To the right of the loading ports, the front of our machine needs a fixed skin that carries the operator's console. One per machine, 20 a year.

All sizes in mm are from the skin's lower left corner, seen from the front.
- Left, from 630 up: the side of a 304 jamb, 40 deep and flush with the skin. A cable comes through it 1213 up, 16 behind the face.
- Right: a 304 corner post from 590 to 640 across. Its front is set back 2 from the skin's face.
- Top: a roof bar begins at 2035.
- Console plate, 510 x 570, centred 315 across and 1285 up. With its monitor it weighs 8 kg. Eight M4 screws sit at its corners and mid-sides, on a rectangle of 490 x 550. What it carries reaches through the skin, up to 236 sideways and 238 up or down from its centre.
- Keyboard niche: 425 wide, centred 312 across, from 763 to 952 up.

The skin is never removed, and it is on show in a clean room.

Since it never comes off, this skin is welded to jamb and post and polished with them, which leaves no joint to clean along either. At the top a gap of 2 stays open, as the skin is 2033 high and the roof bar begins at 2035; a cloth can't clean that out, so after polishing it must be filled flush with clean-room sealant. It is 2 mm 304, laser-cut and folded once.

The thickness comes from the corner post, which is set back by 2: the sheet lies over it and ends flush. On the left a flange 20 deep lies along the jamb's side. No fold is needed on the right, where the sheet has 50 of post behind it.

The console plate gets an opening of 476 x 536. It clears everything behind the plate, by 2 at the tightest side, and leaves 17 of sheet under the plate's rim. The eight M4 threads are cut in that rim, 7 from the opening's edge. Two millimetres give nearly three turns, enough for 80 N / 8 = 10 N a screw.

The niche has its own cut-out, with 65 of sheet left between the two. A notch 20 high in the flange lets the cable in.

The part in FreeCAD (millimetres):

```python
"""Console panel. From the skin's lower left corner x runs across, y up the machine and z out of the face, to the front."""

import FreeCAD as App
import Part
from FreeCAD import Vector
import math


def span(size, middle=0):
    return (middle - size / 2, middle + size / 2)


def size_of(limits):
    return limits[1] - limits[0]


DOWN = Vector(0, 0, -1)
WIDTH = 2800
HALF = WIDTH / 2
SKIRT_Z = 105
HEAD_Z = 2140
PAN = 20
JAMB = 40
PORT_PITCH, PORT_MIDDLE_X = 690, -295
JAMBS_X = [PORT_MIDDLE_X + k * PORT_PITCH for k in (-1.5, -0.5, 0.5, 1.5)]
CONSOLE_X, CONSOLE_T = JAMBS_X[-1] + JAMB / 2, 2
STRIP_Z = 1318
PLATE_AT = (1075, 1390)
PLATE_W = 510
PLATE_H = 570
PLATE_SCREWS = [(x, y) for x in (-245, 0, 245) for y in (-275, 0, 275) if (x, y) != (0, 0)]
NICHE_X = 1072
NICHE_W = 425
NICHE_Z = (868, 1057)
BUS_Y = 16
BUS_HOLE = 16


def block(xs, ys, zs, r=0, about=Vector(0, 0, 1)):
    """A box between limits, its edges along one axis rounded."""
    box = Part.makeBox(size_of(xs), size_of(ys), size_of(zs), Vector(xs[0], ys[0], zs[0]))
    if r:
        edges = [e for e in box.Edges if abs(e.tangentAt(e.FirstParameter).dot(about)) > 0.99]
        box = box.makeFillet(r, edges)
    return box


def folded(width, depth, t, length):
    """Sheet bent down along x = 0; the inside radius is one thickness."""
    r = 2 * t  # outside radius
    c = math.sqrt(0.5)

    def point(x, z):
        return Vector(x, 0, z)

    outer_bend = Part.Arc(point(r, 0), point(r - r * c, -r + r * c), point(0, -r))
    inner_bend = Part.Arc(point(t, -r), point(r - t * c, -r + t * c), point(r, -t))
    edges = [
        Part.LineSegment(point(width, 0), point(r, 0)).toShape(),
        outer_bend.toShape(),
        Part.LineSegment(point(0, -r), point(0, -depth)).toShape(),
        Part.LineSegment(point(0, -depth), point(t, -depth)).toShape(),
        Part.LineSegment(point(t, -depth), point(t, -r)).toShape(),
        inner_bend.toShape(),
        Part.LineSegment(point(r, -t), point(width, -t)).toShape(),
        Part.LineSegment(point(width, -t), point(width, 0)).toShape(),
    ]
    return Part.Face(Part.Wire(edges)).extrude(Vector(0, length, 0))


CONSOLE_Z = (SKIRT_Z, HEAD_Z - 2)

panel = folded(HALF - CONSOLE_X, PAN, CONSOLE_T, size_of(CONSOLE_Z))
x, y = PLATE_AT[0] - CONSOLE_X, PLATE_AT[1] - SKIRT_Z
cuts = [block(span(PLATE_W - 34, x), span(PLATE_H - 34, y), (-CONSOLE_T, 0), 5)]
cuts += [Part.makeCylinder(4 / 2, CONSOLE_T, Vector(x + p[0], y + p[1], 0), DOWN) for p in PLATE_SCREWS]
cuts.append(block(span(NICHE_W, NICHE_X - CONSOLE_X), [z - SKIRT_Z for z in NICHE_Z], (-CONSOLE_T, 0)))
cuts.append(block((0, CONSOLE_T), span(BUS_HOLE + 4, STRIP_Z - SKIRT_Z), (-2 * PAN, BUS_HOLE / 2 - BUS_Y),
                  5, Vector(1, 0, 0)))

result = panel.cut(cuts).removeSplitter()
Part.show(result)
```
